- Floor of a benchtop steam autoclave, standing on four levelling feet. 600 a year.
- Datum: x from the machine's middle, y back from the front plate's front face, z up from the bench.
- Feet: M10 stems at x -324 and 170, y 45 and 640, reaching z 48. They screw into 20 mm bosses welded under the floor.
- Front plate: rear face at y 15; M6 points at z 61, x -300, -170, 20 and 140.
- Vessel cradle: stands at z 44.2; M6 points at x -242 and 88, y 668.
- Reservoir: M4 points at x 190 and 310, y 556 and 736.
- Electrics chassis: M4 points at x 266 and 318, y 178 and 477. Cooling air enters below it.
- Cabinet: 717.6 mm wide inside, lips beneath, up to z 41.2; M4 points at x ±344, y 80, 420, 780. Rear panel: inner face y 830.8; M4 points at x -200, 160, z 60.
- Earth: M4 clinch stud at x 300, y 510, for the wires from the electrics chassis and to the front plate.
- Load: 200 kg machine, 45 kg of bottles on two trays, 8 kg of water.

The base must take 253 kg to four feet and give every unit a fixing point, in little height. I cut it from S355 sheet and fold up all four sides, then powder-coat it.

- **Floor:** the cabinet's lips end at z 41.2 and the cradle stands at 44.2, which leaves 3 mm. The front plate and cradle screws are within about 30 mm of the feet lengthwise, so the vessel's weight hardly loads the middle of the floor.
- **Flanges, 32 mm high:** they stiffen the floor, on which the reservoir stands outboard of the right-hand feet. The front one also holds the plate's M6 clinch nuts. Their holes clear bend and rim by about 8 mm. S355 can reach about 187 HB, and common clinch nuts take 150 HB at most: they would not bite and could turn or fall out. So all the base's clinch nuts and its earth stud are the hardened kind made for stainless sheet, which fit the same holes. The program draws the sheet with its holes; the nuts, the stud and the feet's welded bosses are parts of their own.
- **Corners:** the side flanges stop 8.5 mm short of the ends. The bend takes 7 mm, and the rest is relief against tearing.
- **Air:** twelve slots of 40 x 4 mm lie under the chassis.
- **Edges:** open edges are broken 0.3 mm for the hands that fit and wire the machine.

CAD program (build123d, mm):

```python
"""Base."""

from itertools import pairwise
from math import copysign
from build123d import *

HALF = 360
BOTTOM = 40
TOP = 540
REAR = 832
SKIN, SHEET, HEAVY, HEAVY_R = 1.2, 2, 3, 4
BASE_SIDE = 32
CLINCH = 5.4
EDGE_BREAK = 0.3
BASE_Z = BOTTOM + SKIN
DECK = BASE_Z + HEAVY
PANEL_Y = REAR - SKIN
BAY_Y = -68
XC = -77
PLATE_T = 15
CRADLE_Y = 645
TANK_X = (155, 345)
TANK_MID = sum(TANK_X) / 2
LEGS_Y = (540, 720)
CHASSIS_X = 250
CHASSIS_Y = (190, 465)
GUSSET = 80
FEET = [(XC + dx, y) for y in (45, 640) for dx in (-247, 247)]
X, Y, Z = Vector(1, 0, 0), Vector(0, 1, 0), Vector(0, 0, 1)
CUT = Mode.SUBTRACT
UP = (Align.CENTER, Align.CENTER, Align.MIN)


def seat(at, way, x=None):
    return Plane(at, x_dir=x, z_dir=way).location


PLATE_SCREWS = [(x, 0, 61) for x in (-300, -170, 20, 140)]
CRADLE_SCREWS = [(XC + dx, CRADLE_Y + 23, DECK + HEAVY) for dx in (-165, 165)]
DECK_SCREWS = [(TANK_MID + dx, y + 16, DECK + SHEET) for y in LEGS_Y for dx in (-60, 60)]
DECK_SCREWS += [(CHASSIS_X + dx, y, DECK + SHEET) for y in (CHASSIS_Y[0] - 12, CHASSIS_Y[1] + 12) for dx in (16, GUSSET - 12)]
CABINET_SCREWS = [(x, y, BOTTOM) for x in (16 - HALF, HALF - 16) for y in (80, 420, 780)]
FLANGE_SCREWS = [(x, REAR, z) for x in (14 - HALF, HALF - 14) for z in (110, 470)] + [(0, REAR, TOP - 14)]
PANEL_SCREWS = FLANGE_SCREWS + [(x, REAR, 60) for x in (-200, 160)]
EARTHS = [seat((CHASSIS_X, 440, 200), X), seat((40, REAR, 130), -Y), seat((40, 800, TOP), -Z), seat((300, 510, BASE_Z), Z), seat((285, BAY_Y, 187), Y)]


def across(axis, at):
    return Plane.YZ.offset(at) if axis == X else Plane.XZ.offset(-at) if axis == Y else Plane.XY.offset(at)


def outline(points, plane=Plane.XY):
    """A polygon; a third number rounds that corner."""
    with BuildSketch(plane) as s:
        Polygon(*[p[:2] for p in points], align=None)
        for u, v, r in (p for p in points if len(p) > 2 and p[2]):
            fillet(s.vertices().sort_by_distance((u, v, 0))[0], r)
    return s.sketch


def plate(axis, points, span, mode=Mode.ADD):
    extrude(outline(points, across(axis, span[0])), span[1] - span[0], dir=axis, mode=mode)


def rods(places, way, d, length, mode=Mode.ADD, end=None):
    with Locations(*[seat(p, way) for p in places]):
        Cone(d / 2, end / 2, length, align=UP, mode=mode) if end else Cylinder(d / 2, length, align=UP, mode=mode)


def holes(places, way, d, depth, end=None):
    rods(places, way, d, depth, CUT, end)


def folded(axis, line, t, span, r=None):
    """Sheet of thickness t on the left of a line, with square bends of inside radius r."""
    line, r = [Vector(p) for p in line], r or t
    left = [Z.cross(b - a).normalized() * t for a, b in pairwise(line)]
    turns = [0, *(copysign(1, a.cross(b).Z) for a, b in pairwise(left)), 0]
    far = [p + s for p, s in zip(line, [left[0], *(a + b for a, b in pairwise(left)), left[-1]])]
    sides = [[(p.X, p.Y, abs(k) * (r + t * (k == outer))) for p, k in zip(side, turns)] for side, outer in ((line, 1), (far, -1))]
    plate(axis, sides[0] + sides[1][::-1], span)


def break_edges(part, t):
    """Chamfers the cut edges of a sheet on both sides."""
    cut = part.faces().filter_by(lambda f: any(abs(e.length - t) < 0.001 for e in f.edges().filter_by(GeomType.LINE)))
    skin = (part.faces() - cut).edges()
    chamfer([e for e in cut.edges() if e in skin], EDGE_BREAK)


def channel(a, b, floor, rim):
    return [(a, rim), (a, floor), (b, floor), (b, rim)]


def vents(axis, places, span, w=60):
    with BuildSketch(across(axis, span[0])) as s:
        with Locations(*places):
            SlotOverall(w, 4)
    extrude(s.sketch, span[1] - span[0], dir=axis, mode=CUT)


deburred = True

edge, rim, bend = HALF - 2, BASE_Z + BASE_SIDE, 1.5 * HEAVY + HEAVY_R
with BuildPart() as p:
    folded(Y, channel(-edge, edge, BASE_Z, rim), HEAVY, (PLATE_T + bend, PANEL_Y - bend), HEAVY_R)
    folded(X, channel(PLATE_T, PANEL_Y, BASE_Z, rim), HEAVY, (30 - HALF, HALF - 30), HEAVY_R)
    if deburred:
        break_edges(p.part, HEAVY)
    vents(Z, [(310, 210 + 10 * k) for k in range(12)], (BASE_Z, DECK), 40)
    if deburred:
        chamfer(p.faces().sort_by(Axis.Z)[0].inner_wires().edges(), EDGE_BREAK)
    holes([(x, y, BASE_Z) for x, y in FEET], Z, 11, HEAVY)
    # For hardened clinch nuts and stud, made for stainless sheet: S355 is too hard for common ones
    holes(PLATE_SCREWS, Y, 8.7, PLATE_T + HEAVY)
    holes(CRADLE_SCREWS, -Z, 8.7, 2 * HEAVY)
    holes(DECK_SCREWS, -Z, CLINCH, SHEET + HEAVY)
    holes(CABINET_SCREWS, Z, CLINCH, SKIN + HEAVY)
    holes(PANEL_SCREWS[5:], -Y, CLINCH, SKIN + HEAVY)
    holes([EARTHS[3].position], Z, 4, HEAVY)

result = p.part
```
